Operators of a case coder drop a 0.3 kg hand scanner into this holder many times a shift, nose down and with its grip toward them. The scanner's nose is 80 mm wide, 48 mm deep and rounded at the tip, and the grip, 32 mm wide, leaves it from 15 mm above the tip. The holder sits on a flat, upright cabinet wall that offers two M4 threads, one 34 mm above the other, reached only from outside; 200 a year are wanted for five years, in a dry hall.

A round cup with a slot for the grip suits this scanner, and 1,000 pieces over five years can carry a simple mould. I choose ABS with a 3 mm wall.

The tool has two plates and opens along the cup's height, so everything must draw upward. The flanks, front and back lean 3 degrees, and the grip's slot runs out through the rim, which avoids a slide.

At the top of its half-round bottom the cup is 100 mm wide outside and 94 mm inside, and it stands out 66 mm, so the nose drops in without aiming. The slot is 38 mm wide, 3 mm more than the grip on each side, and its round bottom lies 11 mm above the cup's floor.

The two 5 mm screw holes run across the draw, so they are drilled afterwards in a jig. They lie straight behind the slot, where a key reaches them.

CAD program (FreeCAD, mm):

```python
"""Scanner holster."""

import math
import FreeCAD as App
import Part
from FreeCAD import Vector

HOLSTER_R = 50
HOLSTER_OUT = 66
HOLSTER_WALL = 3
HOLSTER_BLEND = 5
HOLSTER_EDGE = ((78, -8), (78, 2), (23, 15), (18, 47), (-6, HOLSTER_OUT + 1))  # height, stand-out
HOLSTER_GAP, HOLSTER_THROAT, HOLSTER_BACK, HOLSTER_DRAFT, HOLSTER_MOUTH = 38, -17, 22, 3, 84
HOLSTER_SCREWS, HOLSTER_HOLE, HOLSTER_RIM = (-24, 10), 5, 15
HOLSTER_SEAT = App.Rotation(Vector(1, 0, 0), -HOLSTER_DRAFT)  # its drafted back


def extrude_both(face, amount):
    """The face extruded by that vector each way."""
    return face.translated(-amount).extrude(amount * 2)


def side_face(points):
    """A face in the YZ plane through (y, z) points."""
    corners = [Vector(0, y, z) for y, z in points]
    return Part.Face(Part.makePolygon(corners + corners[:1]))


def drafted_u(radius, y):
    """A half circle about that height, with flanks that open upward by the mould's draft."""
    lean = math.radians(HOLSTER_DRAFT)
    foot = Vector(radius * math.cos(lean), y - radius * math.sin(lean), 0)
    top = foot.x + (HOLSTER_MOUTH - foot.y) * math.tan(lean)
    foot_left = Vector(-foot.x, foot.y, 0)
    arc = Part.Arc(foot, Vector(0, y - radius, 0), foot_left).toShape()
    flanks = Part.makePolygon([foot_left, Vector(-top, HOLSTER_MOUTH, 0), Vector(top, HOLSTER_MOUTH, 0), foot])
    return Part.Face(Part.Wire([arc] + flanks.Edges))


def holster_form(inset):
    """The cup as a solid, so far under its skin."""
    outline, slope = drafted_u(HOLSTER_R - inset, 0), math.tan(math.radians(HOLSTER_DRAFT))
    ends = (-HOLSTER_MOUTH, HOLSTER_MOUTH)
    profile = side_face(
        [(y, inset - y * slope) for y in ends] + [(y, HOLSTER_OUT - inset + y * slope) for y in ends[::-1]]
    )
    form = extrude_both(outline, Vector(0, 0, 2 * HOLSTER_OUT))
    form = form.common(extrude_both(profile, Vector(2 * HOLSTER_R, 0, 0)))
    for side, radius in ((-1, HOLSTER_BLEND - inset), (0, HOLSTER_WALL / 2)):
        face = sorted(form.Faces, key=lambda f: f.CenterOfMass.z)[side]
        form = form.makeFillet(radius, sorted(face.Edges, key=lambda e: e.CenterOfMass.y)[:-1])
    return form


def holster_mouth():
    """The room above the cup's rim."""
    far, (tip, _), (lip, _) = 1.5 * HOLSTER_MOUTH, HOLSTER_EDGE[0], HOLSTER_EDGE[-1]
    profile = side_face(HOLSTER_EDGE[::-1] + ((tip, -far), (far, -far), (far, far), (lip, far)))
    return extrude_both(profile, Vector(far, 0, 0))


def holster_moulding():
    """A cup for a hand scanner, with a gap for its grip: y up along the mould's draw, z toward the cup's front.

    The drafted back lies flat on the upright wall, so there y tips 3 degrees outward and z 3 degrees down."""
    skin, room, gap = holster_form(0), holster_form(HOLSTER_WALL), drafted_u(HOLSTER_GAP / 2, HOLSTER_THROAT)
    between, mouth = drafted_u(HOLSTER_R - HOLSTER_RIM, 0), holster_mouth()
    half = Vector(0, 0, HOLSTER_OUT / 2)
    cup = skin.cut(room).cut(mouth)
    cup = cup.cut(extrude_both(gap.translated(Vector(0, 0, HOLSTER_OUT)), half))
    above = Part.makeBox(2 * HOLSTER_R, HOLSTER_MOUTH, HOLSTER_OUT, Vector(-HOLSTER_R, HOLSTER_BACK, -HOLSTER_OUT / 2))
    return cup.cut(extrude_both(between, half).common(above))


result = holster_moulding()
for y in HOLSTER_SCREWS:
    base = HOLSTER_SEAT.multVec(Vector(0, y, -2 * HOLSTER_WALL))
    axis = HOLSTER_SEAT.multVec(Vector(0, 0, 1))
    result = result.cut(Part.makeCylinder(HOLSTER_HOLE / 2, 4 * HOLSTER_WALL, base, axis))

result = result.removeSplitter()
Part.show(result)
```
